The fixed half of a spectacle hinge sits out of sight behind the frame's right corner. With the pin's axis as datum, the corner piece has a flat inner face 1.7 mm outboard, 3 mm high and centred on the temple's barrel, which runs forward 5.7 mm from the plane of the pin. The temple's own barrel is 2.8 mm across and 1.0 mm thick, and swings through 87.5 degrees. The pin is an M1.4 x 0.3 screw, 3 mm long under a 2 mm head, put in from above. Tightening it must set enough friction to hold the temple at any angle. When the head spreads the temple, the pin is pulled backward with up to 40 N. Sweat reaches the hinge. Production is 20,000 a year.

Friction comes from squeezing the temple's barrel, so this half is a fork 1.02 mm wide with unequal arms. The upper one is only 0.49 mm thick and springs down under the screw's head; it has a 1.5 mm clearance hole. The lower one is 1.49 mm thick and tapped, which gives more than four threads.

The fork can close only if it isn't stuck to the corner piece. The barrels, 2.8 mm across, therefore stand 0.3 mm clear of it, and only the leaf in front of them is brazed. Its joint is 2.2 mm long and 2.5 high, so 40 N makes about 7 MPa of shear. The pin pulls 1.7 mm inboard of the joint, and that moment of 68 N mm adds about 34 MPa of peel at the leaf's front end, which is the larger stress but still well within what a silver braze bears. The leaf tapers to 0.8 mm at its front end.

I have it metal injection moulded in stainless 316. The slot is then broached to width and both barrels are drilled in line before tapping.

The part in CadQuery (millimetres):

```python
"""Right front hinge."""

import cadquery as cq

M14 = dict(d=1.4, pitch=0.3, clear=1.5, head=2, high=0.8, slot=0.35)
BARREL_D, BARREL_HIGH, BARREL_PLAY = 2.8, 1, 0.02  # the fork is broached, the middle barrel ground; the screw takes up the play
FORK_TOP, FORK_BOTTOM, FORK_DEPTH = 1, -2, 2.8  # a thin top barrel that springs, a thick bottom one for the thread
PIN_INSET, LEAF_LENGTH, LEAF_THICK = 1.7, 5, 0.8


def make_front_hinge():
    """Only the leaf is brazed: the barrels stand clear of the end piece, so that the screw can draw them together."""
    r = BARREL_D / 2
    return (
        cq.Workplane("XY", origin=(0, 0, FORK_BOTTOM))
        .circle(r)
        .extrude(FORK_TOP - FORK_BOTTOM)
        .polyline([(-r, 0), (PIN_INSET - LEAF_THICK, LEAF_LENGTH), (PIN_INSET, LEAF_LENGTH), (PIN_INSET, FORK_DEPTH), (r, FORK_DEPTH), (r, 0)])
        .close()
        .extrude(FORK_TOP - FORK_BOTTOM)
        .cut(cq.Workplane("XY").box(4 * PIN_INSET, 2 * FORK_DEPTH, BARREL_HIGH + BARREL_PLAY))
        .faces(">Z")
        .workplane(origin=(0, 0, 0))
        .cboreHole(M14["d"], M14["clear"], FORK_TOP)
    )


front_hinge = make_front_hinge()

result = front_hinge
```
